A child's pencil sharpener needs its body, for pencils of 7 to 8 mm and a point of about 22 degrees. It carries a blade 22.4 mm long, 5.8 mm wide and 0.46 mm thick, with a 1.9 mm hole at mid-length, 3.8 mm behind the cutting edge. A 1.7 x 5 mm screw with a 3.2 mm head holds the blade and cuts its own thread. The body is stored in a formed pocket, 27.6 x 17.6 mm at the mouth, with 14 mm of height for body and screw. Two soft beads grip it at the middle of its long sides, 12.8 mm apart and 3.9 mm above its underside. Small fingers hold those same sides while the other hand turns the pencil. Make it for 100,000 a year.

Polystyrene is stiff and moulds cleanly, so this is an injection moulding, 26 x 16 x 12 mm. Both sides are hollowed by 1.3 mm. Fingers hold there, and so do the pocket's beads, with about 0.25 mm of grip a side.

A slide forms the 8.1 mm entry and the 22 degree cone. A flat roof frees the slide. Level with the slot's floor, 10.3 mm above the underside, it would leave only 7.8 mm, and 8 mm pencils would bind. So over the entry, ahead of the slot, the roof stands 0.4 mm higher, at 10.7 mm. The bore's top is at 10.63 mm where the slot begins, so this opens the full 8.1 mm, and the slide still draws. Above this roof 1.3 mm of plastic remains. The cone is tilted by 11 degrees, so its top line runs level, 0.25 mm above the blade's seat. That sets the depth of the cut. Shavings leave through a slot beside the edge, and the lead's point runs out into a recess.

The seat has 0.1 mm of play, and its back wall takes the cutting force. The screw's pilot is 1.4 mm across and 5.2 mm deep, in its own boss. Coring from below leaves a wall of about 1.4 mm under the cone and on the screw's side, which limits sink marks there, except at the boss: this is solid out to the finger hollow, 4.2 mm wide and about 3 mm thick beyond the pilot. The shavings side stays solid too, 3.2 mm thick at mid-length and about 4.5 mm nearer the point, so both can sink a little and need longer in the mould.

The model, in FreeCAD:

```python
"""Sharpener body."""

import FreeCAD as App
import Part
from FreeCAD import Vector
from math import radians, sin, tan

POINT_ANGLE = 22
SHARP_W, SHARP_L, SHARP_R, SHARP_EDGE_R, WAIST, WAIST_L = 16, 26, 1.8, 0.6, 1.3, 19
SHARP_H, SHARP_WALL, MOULD_DRAFT = 12, 1.4, 1
SHAVING = 0.25
GUIDE_D = 8.1  # the bore ahead of the cone: for standard pencils of 7 to 8 mm
EASE_UP, EASE_OUT = 0.15, 0.05  # how far the slide eases the bore's upper corners
BLADE_W = 5.8
BLADE_L = 22.4
BLADE_HOLE_X = 3.8
SEAT_PLAY = 0.1
EDGE_X, SEAT_Z = -1, SHARP_H - 1.2
SLOT_W, SLOT_END_W, SLOT_Z, SLOT_R = 5.4, 3, SEAT_Z - 0.5, 0.3  # half of the slot lies under the blade
ROOF_Z = SLOT_Z + 0.4  # over the entry, ahead of the slot: clear of the bore's top, so that 8 mm pencils pass
DUST_Y, DUST_W = 5, 3
BLADE_PILOT, BLADE_PILOT_DEPTH, BLADE_BOSS_D = 1.4, 5.2, 4.2
CONE_HALF = POINT_ANGLE / 2
CONE_L = GUIDE_D / 2 / tan(radians(CONE_HALF))
CONE_APEX = Vector(EDGE_X, SHARP_L / 2 - 1, SEAT_Z + SHAVING)


def outline(corners):
    """A wire from corners (x, y, radius)."""
    points = [Vector(x, y, 0) for x, y, r in corners]
    rounds = []
    for i, (x, y, r) in enumerate(corners):
        corner = points[i]
        back = (points[i - 1] - corner).normalize()
        ahead = (points[(i + 1) % len(points)] - corner).normalize()
        half = back.getAngle(ahead) / 2
        middle = corner + (back + ahead).normalize() * (r / sin(half) - r)
        rounds.append((corner + back * (r / tan(half)), middle, corner + ahead * (r / tan(half)), r))
    edges = []
    for i, (start, middle, end, r) in enumerate(rounds):
        if r:
            edges.append(Part.Arc(start, middle, end).toShape())
        edges.append(Part.makeLine(end, rounds[(i + 1) % len(rounds)][0]))
    return Part.Wire(edges)


def arc_radius(chord, rise):
    return rise / 2 + chord**2 / (8 * rise)


def fillet_top(shape, radius):
    top = max(shape.Faces, key=lambda face: face.CenterOfMass.z)
    return shape.makeFillet(radius, top.Edges)


def socket(length):
    """The pencil's cone and guide bore, to so far from the apex. The cone's uppermost line runs level, just above the blade's edge."""
    radius = GUIDE_D / 2
    # x points up, z along the pencil
    tilt = App.Placement(
        CONE_APEX, App.Rotation(Vector(1, 0, 0), 90 + CONE_HALF) * App.Rotation(Vector(0, 0, 1), 90)
    )
    cone = Part.makeCone(radius / CONE_L, radius, CONE_L - 1, Vector(0, 0, 1))
    cone = cone.fuse(Part.makeCylinder(radius, length - CONE_L, Vector(0, 0, CONE_L)))
    cone.Placement = tilt
    # The bore's upper corners are eased and its roof is flat, so that the slide draws straight out
    mouth = Part.Face(Part.Wire(Part.makeCircle(radius + EASE_OUT, Vector(EASE_UP, 0, CONE_L), Vector(0, 0, 1))))
    mouth.Placement = tilt
    slide = mouth.extrude(Vector(0, CONE_L - length, 0))
    above = Part.makeBox(4 * length, 4 * length, 4 * SHARP_H, Vector(-2 * length, -2 * length, SLOT_Z))
    # The entry's higher roof ends just inside the slot
    entry = Part.makeBox(
        2 * length, 2 * length, ROOF_Z - SLOT_Z, Vector(-length, -BLADE_L / 2 - 2 * length, SLOT_Z)
    )
    return cone.fuse(slide).cut(above.cut(entry))


def waisted(inset, height):
    """The body's drafted outline with its two finger hollows."""
    radius = arc_radius(WAIST_L, WAIST)
    sections = []
    for z in (0, height):
        draft = z * tan(radians(MOULD_DRAFT))
        x = SHARP_W / 2 - inset - draft
        y = SHARP_L / 2 - inset - draft
        r = SHARP_R - inset / 2 - draft
        section = outline([(-x, -y, r), (x, -y, r), (x, y, r), (-x, y, r)])
        sections.append(section.translated(Vector(0, 0, z)))
    block = Part.makeLoft(sections, True, True)
    hollow = Part.makeCone(
        radius + inset,
        radius + inset + height * tan(radians(MOULD_DRAFT)),
        height,
        Vector(SHARP_W / 2 + radius - WAIST, 0, 0),
    )
    for angle in (0, 180):
        block = block.cut(hollow.rotated(Vector(0, 0, 0), Vector(0, 0, 1), angle))
    return block


def sharpener_coring():
    """The hollow underside leaves a wall round the cone and a boss for the screw"""
    room = fillet_top(waisted(SHARP_WALL, SLOT_Z - SHARP_WALL), SHARP_WALL / 3)
    sections = []
    for y in (-SHARP_L / 2, CONE_APEX.y):
        half = (CONE_APEX.y - y) * tan(radians(POINT_ANGLE)) / 2 + SHARP_WALL
        low = CONE_APEX.z + SHARP_WALL - 2 * half
        section = outline([(-SHARP_W, low, 0), (EDGE_X + half, low, half), (EDGE_X + half + 0.3, SHARP_H, 0), (-SHARP_W, SHARP_H, 0)])
        section.Placement = App.Placement(Vector(0, y, 0), App.Rotation(Vector(1, 0, 0), 90))
        sections.append(section)
    wall = Part.makeLoft(sections, True, True)
    # the boss runs out through the side of the room
    x = EDGE_X + BLADE_HOLE_X
    end = x + SHARP_W / 2
    sections = []
    for depth in (0, BLADE_PILOT_DEPTH + 1):
        r = BLADE_BOSS_D / 2 - depth * tan(radians(MOULD_DRAFT))
        z = SEAT_Z - depth
        nose = Part.Arc(Vector(x, r, z), Vector(x - r, 0, z), Vector(x, -r, z)).toShape()
        sides = Part.makePolygon([Vector(x, -r, z), Vector(end, -r, z), Vector(end, r, z), Vector(x, r, z)])
        sections.append(Part.Wire([nose] + sides.Edges))
    boss = Part.makeLoft(sections, True, True)
    return room.cut(wall).cut(boss)


start = -BLADE_L / 2 - 2 * SEAT_PLAY
body = fillet_top(waisted(0, SHARP_H), SHARP_EDGE_R)
body = body.cut(socket(2 * SHARP_L)).cut(sharpener_coring())

# the seat's back wall is the ledge behind the blade
seat = Part.makeBox(
    BLADE_W + 2 * SEAT_PLAY, BLADE_L + 4 * SEAT_PLAY, SHARP_H, Vector(EDGE_X - SEAT_PLAY, start, SEAT_Z)
)

# the shavings slot narrows with the cone, and runs out as the dust recess
slot = Part.Face(
    outline([(-SLOT_W / 2, start, SLOT_R), (SLOT_W / 2, start, 0), (SLOT_END_W / 2, DUST_Y, 0), (SLOT_END_W / 2, SHARP_L, 0),
             (-DUST_W, SHARP_L, 0), (-DUST_W, DUST_Y, SLOT_R), (-SLOT_END_W / 2, DUST_Y, SLOT_R)])
).extrude(Vector(0, 0, SHARP_H))
slot.translate(Vector(EDGE_X, 0, SLOT_Z))

pilot = Part.makeCylinder(
    BLADE_PILOT / 2, BLADE_PILOT_DEPTH, Vector(EDGE_X + BLADE_HOLE_X, 0, SEAT_Z - BLADE_PILOT_DEPTH)
)

result = body.cut(seat).cut(slot).cut(pilot).removeSplitter()
Part.show(result)
```
